One shaft carries a small DC motor's armature and drives a worm wheel. Measure along it from the point nearest the wheel's axis, positive toward the motor.

The acetal wheel has 50 teeth, normal module 0.8, 15° right-hand helix, 20° pressure angle, teeth 0.19 mm thicker than standard, 9 mm wide, and needs 0.16 mm of backlash; it must turn once for 25 turns. The centre distance is 23.8 mm. Plain bushes: 4 mm bore at -18.5 to -14.5; 8 mm bore at 15.5 to 23.5; 5 mm bore at 103 to 111. The shaft goes in through the 8 mm bush, tip first. Hard flat pads at -19 and 112 take the end thrust, 77 N rated and 130 N in a jam, in both directions; allow 0.1 mm at each. The commutator presses on from 35 to 49, the core from 56 to 90, both bored 7.93 mm.

Torque is 0.09 N m, 0.15 N m in a jam, at 4,500 rpm. 10,000 a year.

Since the tip enters through the 8 mm bush, the worm can't be larger than the shaft. Two starts of module 0.8 at 15° give a 6.2 mm pitch circle and 7.8 mm outside, which just passes. The thread is cut on the shaft itself, over 18 mm, and is thinner than standard by 0.35 mm: the 0.19 mm that the wheel's teeth gain, and 0.16 mm of backlash.

The root is then only 4.2 mm. In a jam, bending between the bushes comes to about 120 MPa there, which C45 carries easily. I turn it from bar, harden it, grind the journals and polish, as a rough steel thread would wear acetal.

Behind the worm a 5 mm relief lets the tool run out. The body is ground to 7.96 mm for bush, commutator and core alike. Both ends are crowned to a 10 mm radius, so they pivot on the pads near the centre with little friction; 77 N gives about 1,250 MPa of contact pressure, hence the hardening.

The model, in build123d:

```python
"""Worm shaft."""

import functools
import math
from build123d import *

RUN = 0.04  # running clearance, off the shaft
END_PLAY = 0.1  # between each end and its pad; set at assembly by a screw behind the tip's pad
EDGE = 0.5  # lead-in chamfers
NECK_BUSH = (8, 12, 8)  # ISO 2795
TIP_BUSH = (4, 8, 4)  # ISO 2795
PRESSURE_ANGLE = 20
WORM_MODULE = 0.8
WORM_STARTS = 2
HELIX = 15
TOOTH_TRADE = 0.35  # the steel thread is so much thinner, and the acetal teeth thicker by all of it but the backlash of 0.16: 19 MPa at their roots under the rated thrust
WORM_PD = WORM_STARTS * WORM_MODULE / math.sin(math.radians(HELIX))
WORM_LEAD = math.pi * WORM_PD * math.tan(math.radians(HELIX))
WORM_D, WORM_ROOT_D = WORM_PD + 2 * WORM_MODULE, WORM_PD - 2.5 * WORM_MODULE
WORM_FLANK = math.degrees(math.atan(math.tan(math.radians(PRESSURE_ANGLE)) / math.cos(math.radians(HELIX))))
WORM_ROOT_W = WORM_LEAD / WORM_STARTS / 2 + TOOTH_TRADE / math.cos(math.radians(HELIX)) - 2.5 * WORM_MODULE * math.tan(math.radians(WORM_FLANK))
WORM_HALF, WORM_RELIEF = 9, 5
CROWN_R = 10  # both ends of the shaft pivot on their pads, at 1250 MPa under the rated thrust
TIP_SEAT_END = 19
PAD_T = 1.5
CAN_AT = 22
CAN_L = 80
DOME_H = 13
DOME_T = 1.5
DOME_JOURNAL_D = 5
MOTOR_SHAFT_D = NECK_BUSH[0] - RUN  # ground from end to end
CAN_END = CAN_AT + CAN_L
DOME_PAD_AT = CAN_END + DOME_H - DOME_T - PAD_T


def tan(degrees):
    return math.tan(math.radians(degrees))


def outline(points, plane=Plane.XY):
    with BuildSketch(plane) as sketch:
        with BuildLine():
            Polyline(*points, close=True)
        make_face()
    return sketch.sketch


def half_section(points, frame=Plane.XY):
    """The section of a groove, from (radius, z) points beside the frame's z."""
    return outline(points, Plane(frame.origin, x_dir=frame.x_dir, z_dir=-frame.y_dir))


def thread_turn(root_r, out_r, root_w, flank, lead):
    """One right-hand turn of a trapezoidal groove, starting on +x at z = 0."""
    spread = root_w / 2 + abs(out_r - root_r) * tan(flank)
    section = half_section([(root_r, -root_w / 2), (out_r, -spread), (out_r, spread), (root_r, root_w / 2)])
    with BuildPart() as turn:
        with BuildLine() as path:
            Helix(lead, lead, (root_r + out_r) / 2)
        sweep(section, path.line, is_frenet=True)
    return turn.part


def crown_drop(radius):
    return CROWN_R - math.sqrt(CROWN_R ** 2 - radius ** 2)


WORM_TIP, WORM_END = END_PLAY - TIP_SEAT_END, DOME_PAD_AT - END_PLAY
TIP_R, TAIL_R = (TIP_BUSH[0] - RUN) / 2, (DOME_JOURNAL_D - RUN) / 2
TIP_RIM, TAIL_RIM = WORM_TIP + crown_drop(TIP_R - EDGE), WORM_END - crown_drop(TAIL_R - EDGE)
WORM_NOSE = [(TIP_R - EDGE, TIP_RIM), (TIP_R, TIP_RIM + EDGE), (TIP_R, -WORM_HALF - 1), (WORM_D / 2, 1 - WORM_HALF)]
WORM_NECK = [(WORM_D / 2, WORM_HALF), (WORM_ROOT_D / 2 - 0.05, WORM_HALF), (WORM_ROOT_D / 2 - 0.05, WORM_HALF + WORM_RELIEF), (MOTOR_SHAFT_D / 2, WORM_HALF + WORM_RELIEF)]
WORM_TAIL = [(MOTOR_SHAFT_D / 2, CAN_END - 1.5), (MOTOR_SHAFT_D / 2 - EDGE, CAN_END - 0.5), (TAIL_R, CAN_END - 0.5), (TAIL_R, TAIL_RIM - EDGE), (TAIL_R - EDGE, TAIL_RIM)]


@functools.cache
def make_worm_shaft():
    groove = thread_turn(WORM_ROOT_D / 2, WORM_D / 2 + 0.1, WORM_ROOT_W, WORM_FLANK, WORM_LEAD)
    with BuildPart() as shaft:
        with BuildSketch(Plane.XZ):
            with BuildLine():
                Polyline(*WORM_NOSE, *WORM_NECK, *WORM_TAIL)
                RadiusArc(WORM_TAIL[-1], (0, WORM_END), -CROWN_R)
                Line((0, WORM_END), (0, WORM_TIP))
                RadiusArc((0, WORM_TIP), WORM_NOSE[0], -CROWN_R)
            make_face()
        revolve(axis=Axis.Z)
        for start in range(WORM_STARTS):
            for k in range(-3, 2):
                add(Pos(0, 0, k * WORM_LEAD) * Rot(0, 0, start * 360 / WORM_STARTS) * groove, mode=Mode.SUBTRACT, clean=False)
    return shaft.part


result = make_worm_shaft()
```
